This strut joins a landing skid's node to the hull of a small airship, and holds up one side of a rotor on the way.

Measure from its lower end. That end stands on the floor of a socket of 8.2 mm bore in the lower node. Self-tapping screws of 2.2 mm cross the strut's axis at 15 and 79 mm in that node, and at 214.8 mm in a crossbar with the same bore. All three are parallel. At 317 mm the shoulder of an end fitting begins; the fitting will be made to suit your part and reaches 10 mm into it.

A bump on the floor pushes along the strut with 46 N, or pulls with 21 N. The ship floats, so mass matters more than price. Twenty a year.

A light strut in compression wants a thin tube as wide as its sockets allow. I saw it from drawn 7075-T6 tube, 8 mm outside with a 0.3 mm wall, which leaves 0.2 mm for glue in the 8.2 mm sockets.

Its second moment of area is 54 mm⁴. Pinned at both ends over 317 mm it buckles at π² × 71,700 × 54 / 317² = 380 N, eight times the 46 N push. The tube weighs about 6.4 g.

Three 1.7 mm pilot holes go through both walls at 15, 79 and 214.8 mm, so each 2.2 mm screw cuts its own thread twice. The section left at a hole is 6.2 mm², which sees about 7 MPa. The holes are drilled in one jig, because they set where the nodes sit. Both ends are cut square; the lower one locates on its socket's floor.

The model, in FreeCAD:

```python
"""Rear fore strut."""

from math import asin, cos, degrees, radians, sin, sqrt

import FreeCAD as App
import Part
from FreeCAD import Vector

HULL_ARCS = [(230, 60), (390, 40), (860, 25), (2200, 13), (5600, 0),  # tangent arcs: radius, slope at the end
             (10000, -7), (14000, -11), (4300, -20), (300, -45)]
PATCH_T = 0.4
REAR_CURVE = 497
FIN_T = 2
REAR = dict(x=3650, angle=35, skid=857, curve=REAR_CURVE)
TRUSS_X = 96
SKID_DROP = 222
V_ANGLE, V_ROOT = 15, 6  # each strut's lean, and where its line passes the skid
STRUT_D, TUBE_WALL = 8, 0.3
STRUT_START = 15  # along the strut's line, from the level of the skid
CROSSBAR_SEAT = SKID_DROP / cos(radians(V_ANGLE))
GUSSET_SOCKETS = [(30, 30), (94, 18)]
CROSSBAR_SOCKETS = [(CROSSBAR_SEAT, 28)]
NODE_SCREWS = [seat for seat, _ in GUSSET_SOCKETS + CROSSBAR_SOCKETS]
PILOT_D = 1.7
STRUT_END_L = 16
PIN_FROM_TIP = 4.5
FLAT_AT = 1
FOOT_T = 1.5
FOOT_PIN_H = 20


def hull_arcs(profile):
    """Each arc of the meridian as centre x, centre r, radius, first slope, last slope. The last arc closes the tail."""
    x, r, first, arcs = 0, 0, 90, []
    for radius, last in [*profile, (None, -90)]:
        a, b = radians(first), radians(last)
        radius = radius or r / cos(a)
        cx, cr = x + radius * sin(a), r - radius * cos(a)
        arcs.append((cx, cr, radius, first, last))
        x, r, first = cx - radius * sin(b), cr + radius * cos(b), last
    return tuple(arcs)


ARCS = hull_arcs(HULL_ARCS)


def skin(x, arcs=ARCS):
    """The hull's radius and slope at a station."""
    cx, cr, radius, *_ = next(a for a in arcs if x <= a[0] - a[2] * sin(radians(a[4])))
    slope = asin((cx - x) / radius)
    return cr + radius * cos(slope), degrees(slope)


def disc(d, x0, x1, at=(0, 0)):
    """A round feature along X."""
    return Part.makeCylinder(d / 2, x1 - x0, Vector(x0, *at), Vector(1, 0, 0))


def on_strut(s, side=1):
    """Y and Z of the point s along a strut's line."""
    return side * (V_ROOT + s * sin(radians(V_ANGLE))), s * cos(radians(V_ANGLE)) - SKID_DROP


def fin_station(frame, end):
    return frame["x"] + end * (TRUSS_X + FLAT_AT + FOOT_T + FIN_T / 2)


def foot_pin(frame, end):
    """How far along the strut's line the foot's screw lies, and its angle from the frame's middle. End: -1 fore, 1 aft."""
    reach = skin(fin_station(frame, end))[0] + PATCH_T + FOOT_PIN_H
    half = frame["skid"] * cos(radians(V_ANGLE)) - V_ROOT * sin(radians(V_ANGLE))
    s = half - sqrt(half**2 - frame["skid"] ** 2 - V_ROOT**2 + reach**2)
    return s, degrees(asin(on_strut(s)[0] / reach))


def strut_length(frame, end):
    return foot_pin(frame, end)[0] + PIN_FROM_TIP - STRUT_END_L - STRUT_START


STRUT_HOLES = [s - STRUT_START for s in NODE_SCREWS]
frame = REAR
end = -1

length = strut_length(frame, end)
tube = Part.makeCylinder(STRUT_D / 2, length)
tube = tube.cut(Part.makeCylinder(STRUT_D / 2 - TUBE_WALL, length))
for z in STRUT_HOLES:
    tube = tube.cut(disc(PILOT_D, -STRUT_D, STRUT_D, (0, z)))

result = tube
Part.show(result)
```
